Removable top of a ball-shaped camera robot, radius 47.5 mm. The owner takes it off to change a memory card, without undoing a screw; a pet must not knock it off.

From the ball's centre, z up, nose toward -y:
- Rim: meets the visor at z 31.5 in front, and the rear band at 29.4 behind.
- Ledges to hold by: inner edges at x ±24. Undersides at z 25.65 for y -12, and at 27.2 for y +12.
- Fore and aft: the face's inner edge is at y -31.8, z 30.7; a pad on the band has its face at y 34.5, from z 26.9 to 29.
- A notch in the band, 8 wide, lets a blade in under the rim at the rear.
- Microphone in a rubber cup, 6.4 across and 3 high, at y 6, its roof at z 44.4. It hears through the top.
- Foil antenna, 26 x 9, stuck inside at y 21: no metal.

Yearly need: 100,000.

It has to hold without screws and still come off, so it snaps on. PC-ABS bends enough for hooks, lets radio through, and moulds with a 1.8 mm wall.

Four hooks, 5 mm wide, reach past the ledges with barbs of 0.8 mm. The barbs' faces slope at 53 degrees to the pull, so a blade at the rear can slide them off. I estimate that the four hold some 70 N against a straight pull. The blade tips the cap about its front rim, 72 mm away, while the hooks stand 35.5 mm from that rim on average, so it needs only some 35 N. Both are to be tested. The necks are 1.25 mm thick, with rounded corners where they bend. One slide from each side forms two of them.

Hooks that land askew would break. So a tapered rib beside each reaches 3.2 mm lower, and finds the ledge from 2.5 mm aside. Two more ribs on the centre line place the cap fore and aft.

The microphone's cup is pressed into a 6.2 mm socket, 0.2 mm under its size, below a 2 mm sound hole.

The part in CadQuery (millimetres):

```python
"""Top cap."""

import math
import cadquery as cq

BALL_R = 47.5
WALL = 1.8
ROOM_R = BALL_R - WALL
RIB = 1.3  # inner walls and ribs
DRAFT = 0.6
LEAN = math.tan(math.radians(DRAFT))
UPPER_SEAM = ((0, 41.6), (15, 42.1), (30, 43.0), (45, 43.1), (60, 41.9), (75, 40.5), (90, 39.6), (120, 38.7), (150, 38.3), (180, 38.2))  # azimuth from the nose, elevation from the equator, in degrees
UPPER_SEAM_APEX = 24  # the upper seam's face is a flat cone about this height
SOUND_HOLE_Y, SOUND_HOLE_D = 6, 2
FLANGE_X = 24
FLANGE_Z = 25.8
FLANGE_T = 1.4
LUG_LEVEL_Y = 2.5
CAP_RIBS = ((-31.5, -27.5, 28.6), (30.3, 34.3, 27.4))  # they locate the cap fore and aft: from y, to y, down to z
HOOK_Y, HOOK_W, HOOK_T, HOOK_BARB, HOOK_RAMP, HOOK_NOSE, HOOK_NECK_TOP = 12, 5, 1.25, 0.8, 0.75, 3.8, 29.2
HOOK_PLAY, HOOK_NECK_R, HOOK_BARB_R = 0.1, 0.8, 0.25  # between neck and flange; the rounds at the neck's top and at the barb
GUIDE_Y, GUIDE_X, GUIDE_LEAD, GUIDE_CATCH = 18.5, 19.6, 3.2, 2.5  # ribs that reach GUIDE_LEAD below the hooks, and find the flanges from GUIDE_CATCH aside
HOOKS = ((-HOOK_Y, FLANGE_Z - (HOOK_Y + LUG_LEVEL_Y) * LEAN), (HOOK_Y, FLANGE_Z + FLANGE_T))  # where each pair stands, and the height at which it catches
BOOT_D, BOOT_SOCKET_D, BOOT_H, BOOT_TOP = 6.4, 6.2, 3, 44.4


def toward(azimuth, elevation):
    a, e = math.radians(azimuth), math.radians(elevation)
    return cq.Vector(math.sin(a) * math.cos(e), -math.cos(a) * math.cos(e), math.sin(e))


def beyond(seam):
    """All that lies above a seam, whose face is a cone about a point on the ball's axis."""
    apex = cq.Vector(0, 0, UPPER_SEAM_APEX)
    stations = [*seam, *((-a, e) for a, e in seam[-2:0:-1])]
    steps = [a % 360 for a, _ in stations] + [360]
    rings = []
    for spread, level in ((2.6, 60), (2.6, None), (0.5, None), (0.5, 12)):
        points = [apex + (toward(a, e) * BALL_R - apex) * spread for a, e in stations]
        if level:
            points = [cq.Vector(p.x, p.y, apex.z + level) for p in points]
        rings.append(cq.Wire.assembleEdges([cq.Edge.makeSpline(points, periodic=True, parameters=steps)]))
    return cq.Solid.makeLoft(rings, True)


def drafted(x0, x1, y0, y1, foot, tip):
    """A wall that hangs down: full size at its foot, drawn in toward its tip."""
    return (
        cq.Workplane("YX", origin=((x0 + x1) / 2, (y0 + y1) / 2, foot))
        .rect(y1 - y0, x1 - x0)
        .extrude(foot - tip, taper=DRAFT)
    )


def across(points, y, reach):
    """An outline in x and z, drawn without draft to either side of y."""
    return cq.Workplane("XZ", origin=(0, y + reach, 0)).polyline(points).close().extrude(2 * reach)


def hook_relief(y, catch):
    """The notch in a hook's outer side, which leaves a neck with round corners over the barb."""
    neck, far = FLANGE_X - HOOK_PLAY, FLANGE_X + 1
    head, foot = (neck, HOOK_NECK_TOP), (neck, catch + HOOK_PLAY * HOOK_RAMP)
    relief = across([head, foot, (far, catch - HOOK_RAMP), (far, HOOK_NECK_TOP)], y, HOOK_W)
    for (x, z), radius in ((head, HOOK_NECK_R), (foot, HOOK_BARB_R)):
        relief = relief.edges(cq.selectors.NearestToPointSelector((x, y, z))).fillet(radius)
    return relief


cap = (
    cq.Workplane("XY")
    .sphere(BALL_R + 2)
    .cut(cq.Workplane("XY").sphere(ROOM_R))
    .intersect(cq.Workplane(obj=beyond(UPPER_SEAM)))
)

# Four hooks, each pressed aside by 4 to 7 N; their barbs hold at 53 degrees, so that the cap stays on with some 70 N and can be prised off to reach the card
for y, catch in HOOKS:
    inner, outer, tip = FLANGE_X - HOOK_PLAY - HOOK_T - 0.12, FLANGE_X + HOOK_BARB + 0.15, catch - HOOK_NOSE
    hook = (
        drafted(inner, outer, y - HOOK_W / 2, y + HOOK_W / 2, 40, tip)
        .cut(hook_relief(y, catch))
        .cut(across([(outer, catch - 0.7), (FLANGE_X - 0.7, tip - 0.1), (outer, tip - 0.1)], y, HOOK_W))
    )
    # A tapered guide beside each, which centres and turns the cap before the hooks land
    beside, edge, end = math.copysign(GUIDE_Y, y), FLANGE_X - 0.05, tip - GUIDE_LEAD
    guide = (
        drafted(GUIDE_X, edge, beside - RIB / 2 - 0.05, beside + RIB / 2 + 0.05, 40, end)
        .cut(across([(edge, tip), (edge - GUIDE_CATCH - 0.2, end - 0.1), (edge, end - 0.1)], beside, RIB))
    )
    for part in (hook, guide):
        cap = cap.union(part).union(part.mirror("YZ"))

# The locating ribs with their lead-in, and the microphone's socket and sound hole
for y0, y1, tip in CAP_RIBS:
    edge, inward = (y0, 1) if y0 < 0 else (y1, -1)
    lead = (
        cq.Workplane("YZ", origin=(-RIB, 0, 0))
        .polyline([(edge, tip + 1.3), (edge + 1.6 * inward, tip - 0.1), (edge, tip - 0.1)])
        .close()
        .extrude(2 * RIB)
    )
    cap = cap.union(drafted(-RIB / 2 - 0.05, RIB / 2 + 0.05, y0, y1, 37, tip).cut(lead))

mouth = BOOT_TOP - BOOT_H + 0.2
boss = (
    cq.Workplane("YX", origin=(0, SOUND_HOLE_Y, ROOM_R + 0.3))
    .circle((BOOT_D + 2.2) / 2)
    .extrude(ROOM_R + 0.3 - mouth, taper=DRAFT)
)
socket = cq.Workplane("XY", origin=(0, SOUND_HOLE_Y, BOOT_TOP - BOOT_H)).circle(BOOT_SOCKET_D / 2).extrude(BOOT_H)
# A chamfer at the mouth of the socket
lead_in = cq.Workplane(
    obj=cq.Solid.makeCone(BOOT_SOCKET_D / 2 + 0.3, BOOT_SOCKET_D / 2 - 0.1, 0.4, cq.Vector(0, SOUND_HOLE_Y, mouth))
)
sound_hole = cq.Workplane("XY", origin=(0, SOUND_HOLE_Y, BOOT_TOP)).circle(SOUND_HOLE_D / 2).extrude(BALL_R - BOOT_TOP)

result = (
    cap.union(boss)
    .intersect(cq.Workplane("XY").sphere(BALL_R))
    .cut(socket)
    .cut(lead_in)
    .cut(sound_hole)
)
```
